Three gearmotors in a robot's elbow drive three shafts in the forearm, and one part has to hold them. Take the elbow's front face and the forearm's roll axis as datum. The shafts lie 87 mm from that axis, one straight below it and one 45° to each side. Each gearhead is 58 mm long, 59 mm round over its front 44 mm and 60 mm square behind, with a 40 mm pilot and four M5 threads on a 52 mm circle; its motor is 60 mm square, 127 mm long, with a 28 mm shaft.

Another motor stands 190 mm behind the face, and each small motor must draw straight back off its gearhead in front of it. The elbow's window is 192 × 108 mm, from 14 to 122 mm below the axis. Shaft couplings begin 44.5 mm ahead of the face. The forearm, bolted on afterwards, has to be centred too. Peak torque is 45 N m per gearhead; 400 a year.

Gearhead, motor and the 28 mm of withdrawal need 58 + 127 + 28 = 213 mm, but only 190 mm is there. So the gearheads must sit at least 23 mm ahead of the face. I put them in wells 30 mm deep.

The part is a 220 × 136 mm flange, 12 mm thick, with a nose that reaches 42 mm forward, just short of the couplings. The shafts are 66.6 mm apart, so wells of 61 mm leave a 5.6 mm web between them. Each well ends in a 12 mm floor with the 40 mm pilot bore and four counterbored M5 holes.

I mill it from 6061 plate. All three bores come from one set-up, which holds the shafts' spacing, and a casting would need nearly every face machined anyway. Two 6 mm dowel holes fix it to the elbow beside four M5. The flange's rim is milled as well, and serves as the forearm's pilot.

The model, in build123d:

```python
"""Motor plate. The origin is where the roll axis meets the elbow's front face; z points forward and y up."""

import math
from typing import NamedTuple
from build123d import *

SLEEVE_TEETH = 70


def polar(r, angle, about=(0, 0)):
    return about[0] + r * math.cos(math.radians(angle)), about[1] + r * math.sin(math.radians(angle))


def level(z):
    return Plane.XY.offset(z)


def oblong(u, v, r=0):
    """The corners of a rectangle between the limits u and v."""
    return [(u[0], v[0], r), (u[1], v[0], r), (u[1], v[1], r), (u[0], v[1], r)]


def both(size):
    return -size / 2, size / 2


def circle_of(d, count, first=0):
    return [polar(d / 2, first + 360 * k / count) for k in range(count)]


def grid(us, vs):
    return [(u, v) for u in us for v in vs]


def steps(z, *rows):
    """A stepped profile from z through rows (diameter, to z)."""
    out = []
    for d, end in rows:
        out, z = [*out, (d / 2, z), (d / 2, end)], end
    return out


class Holes(NamedTuple):
    """Like holes in one face. They run against the plane's normal, or with it if way is 1."""
    plane: Plane
    at: list
    size: float  # the screw's or pin's diameter
    depth: float
    kind: str = "clear"  # clear, counterbore, countersink, tap, tap through, ream, drill, flat
    way: int = -1
    seat: float = 0  # depth of the counterbore
    pitch: float = 0  # if not coarse
    spot: float = 0  # diameter of the counterbore, if not the usual one
    point: float = 0  # the drill's angle, likewise

    def places(self, down=0):
        turn = Rot(180 if self.way > 0 else 0, 0, 0)
        return [self.plane.location * Pos(*p) * turn * Pos(0, 0, -down) for p in self.at]


PITCH = {3: 0.5, 4: 0.7, 5: 0.8, 6: 1, 8: 1.25, 10: 1.5, 12: 1.75, 16: 2}
CLEAR = {3: 3.4, 4: 4.5, 5: 5.5, 6: 6.6, 8: 9, 10: 11, 12: 13.5, 16: 18}
SPOT = {3: 6, 4: 7.5, 5: 9.5, 6: 11, 8: 15, 10: 18, 12: 20, 16: 34}
SINK = 2.24
DRILL_POINT = 140
TAP_RUN = 3
REAM_STOCK = (0.2, 0.5)
LEAD_IN = 0.5
PIN_GRIP = 0.02
MOTOR_PLATE = oblong(both(220), (-135, 1), 16)
MOTOR_PLATE_T = 12
MOTOR_PLATE_SCREWS, MOTOR_PLATE_PINS = grid((-103, 103), (-30, -104)), grid((-103, 103), [-67])
WRIST_MODULE = 2
WRIST_PINION = 17
SHAFT_R = WRIST_MODULE * (SLEEVE_TEETH + WRIST_PINION) / 2
SHAFT_ANGLES = {4: 135, 5: 180, 6: 225}  # about the roll axis, from the top toward +x
SHAFTS = [polar(SHAFT_R, angle)[::-1] for angle in SHAFT_ANGLES.values()]
GEARHEAD_PILOT = 40
GEARHEAD_WELL, PLATE_NOSE_R = (61, 30), 36  # the gearheads stand in wells, so that each motor can be drawn off its own in front of the other motor behind them
PLATE_NOSE = GEARHEAD_WELL[1] + MOTOR_PLATE_T
GEARHEAD_TAPS = Holes(level(0), circle_of(52, 4, 45), 5, 10, "tap")
MOTOR_PLATE_HOLES = (Holes(level(MOTOR_PLATE_T), MOTOR_PLATE_SCREWS, 5, MOTOR_PLATE_T, "counterbore", seat=6),
                     Holes(level(PLATE_NOSE), [(y + u, z + v) for y, z in SHAFTS for u, v in GEARHEAD_TAPS.at], 5, MOTOR_PLATE_T, "counterbore", seat=4),
                     Holes(level(MOTOR_PLATE_T), MOTOR_PLATE_PINS, 6 + PIN_GRIP, MOTOR_PLATE_T, "ream"))
SUB = Mode.SUBTRACT


def outline(corners):
    """A face through corners (u, v) or (u, v, radius)."""
    turn = sum(a[0] * b[1] - a[1] * b[0] for a, b in zip(corners, [*corners[1:], corners[0]]))
    with BuildSketch() as s:
        Polygon(*[c[:2] for c in (corners if turn > 0 else corners[::-1])], align=None)
        for c in corners:
            if len(c) > 2 and c[2]:
                fillet(s.vertices().sort_by_distance((c[0], c[1], 0))[0], c[2])
    return s.sketch


def prism(plane, corners, amount, mode=Mode.ADD, taper=0):
    return extrude(plane * outline(corners), amount=amount, dir=plane.z_dir, taper=taper, mode=mode)


def spin(profile, plane=Plane.XY, mode=Mode.ADD):
    """Revolves corners (r, z) about the plane's normal."""
    return revolve(plane * (Plane.XZ * outline(profile)), Axis(plane.origin, plane.z_dir), mode=mode)


def pitch_of(holes):
    return holes.pitch or PITCH[holes.size]


def core_of(holes):
    """The tap drill."""
    return round(holes.size - pitch_of(holes) + 0.01, 1)


def ream_stock(holes):
    return REAM_STOCK[holes.size > 13]


def ream_run(holes):
    """How much deeper the drill goes than the reamer; nothing if the drill's angle is given."""
    return 0 if holes.point else 1


def hole_profile(h):
    point = lambda d, z: [(d / 2, -z), (0, -z - d / 2 / math.tan(math.radians((h.point or DRILL_POINT) / 2)))]
    d = CLEAR[h.size] if h.kind in ("clear", "counterbore", "countersink") else h.size
    if h.kind == "tap":
        return [(0, 0), *steps(0, (d, -h.depth)), (core_of(h) / 2, -h.depth), *point(core_of(h), h.depth + TAP_RUN * pitch_of(h))]
    if h.kind == "ream":
        return [(0, 0), *steps(0, (d, -h.depth)), *[((d - ream_stock(h)) / 2, -h.depth)] * ream_run(h), *point(d - ream_stock(h), h.depth + ream_run(h))]
    if h.kind == "drill":
        return [(0, 0), (d / 2, 0), *point(d, h.depth)]
    if h.kind == "countersink":
        return [(0, 0), (SINK * h.size / 2, 0), (d / 2, (d - SINK * h.size) / 2), (d / 2, -h.depth), (0, -h.depth)]
    return [(0, 0), *steps(0, *([(h.spot or SPOT[h.size], -h.seat)] if h.seat else []), (d, -h.depth)), (0, -h.depth)]


def drill(*patterns):
    """Cuts the holes in the part that is being built."""
    cutters = []
    for h in patterns:
        cutter = Solid.revolve((Plane.XZ * outline(hole_profile(h))).face(), 360, Axis.Z)
        cutters += [place * cutter for place in h.places()]
    add(cutters, mode=SUB)


def seat(plane, z, *rows, way=-1):
    """Cuts a stepped bore from z through rows (diameter, to z), with a lead-in at its mouth."""
    spin([(0, z), (rows[0][0] / 2 + LEAD_IN, z), *steps(z + way * LEAD_IN, *rows), (0, rows[-1][1])], plane, SUB)


def plate_nose_face():
    with BuildSketch() as s:
        add(outline(SHAFTS))
        offset(amount=PLATE_NOSE_R)
    return s.sketch


def turn(angle):
    return Rot(0, 0, angle)


with BuildPart() as p:
    prism(Plane.XY, MOTOR_PLATE, MOTOR_PLATE_T)
    extrude(plate_nose_face(), amount=PLATE_NOSE)
    for y, z in SHAFTS:
        seat(Plane((y, z, 0)), 0, GEARHEAD_WELL, way=1)
        seat(Plane((y, z, 0)), GEARHEAD_WELL[1], (GEARHEAD_PILOT, PLATE_NOSE), way=1)
    drill(*MOTOR_PLATE_HOLES)

result = p.part
```
